A stainless shelf at the end of a machine table carries a tray of finished coils. This piece runs under the shelf's edge and stiffens it.

- The shelf is a 3 mm plate, 300 mm wide. It stands out 203 mm from the table's vertical edge, and its two outer corners have 20 mm radii.
- The piece is joined to the plate's underside, flush with the rim on the three free sides.
- It must not press against the table's edge, which is 40 mm high from the plate's underside down.
- The tray weighs up to 10 kg and may stand at the outer rim.
- People brush past it, so there may be no sharp corners.
- Production needs 60 a year.

On its own the 3 mm plate would sag 100 x 203³/(3 x 193,000 x 675) = 2.1 mm under a tray at its rim. A strip on edge under the two sides makes the overhanging section about 33 times stiffer, so depth is what counts. I make it 27 mm deep, which stays above the lower edge of the table's side.

The strip is one U of 1.5 mm stainless steel 304, the shelf's own kind of material, so the two can be welded and polished together. It is laser-cut flat, and its corners are rolled to 20 mm outside to follow the plate. One piece leaves no joints on the visible sides. Its ends stop 1.5 mm short of the table. A bent leg of 201.5 mm can come out 0.5 mm too long: with a gap of only 0.2 mm it would foul the table's edge by 0.3 mm, while this gap still leaves 1 mm.

The model, in CadQuery:

```python
"""Shelf band. The origin is the middle of the table's top, level with the plate's underside; the table's edge is at x = 577."""

import cadquery as cq

WIDTH = 1150
BAND_T = 1.5
BAND_GAP = 0.5
SHELF_X, SHELF_Y, SHELF_T, SHELF_H = (WIDTH / 2 - 35, 780), (-210, 90), 3, 30

x = WIDTH / 2 + BAND_GAP + BAND_T + 1.5  # clears the table's edge even if a leg comes out 0.5 too long
length, width, height = SHELF_X[1] - x, SHELF_Y[1] - SHELF_Y[0], SHELF_H - SHELF_T

inside = (
    cq.Workplane("XY", origin=(x, SHELF_Y[0] + BAND_T, -height))
    .box(length - BAND_T, width - 2 * BAND_T, height, centered=False)
    .edges("|Z and >X")
    .fillet(20 - BAND_T)
)

result = (
    cq.Workplane("XY", origin=(x, SHELF_Y[0], -height))
    .box(length, width, height, centered=False)
    .edges("|Z and >X")
    .fillet(20)
    .cut(inside)
)
```
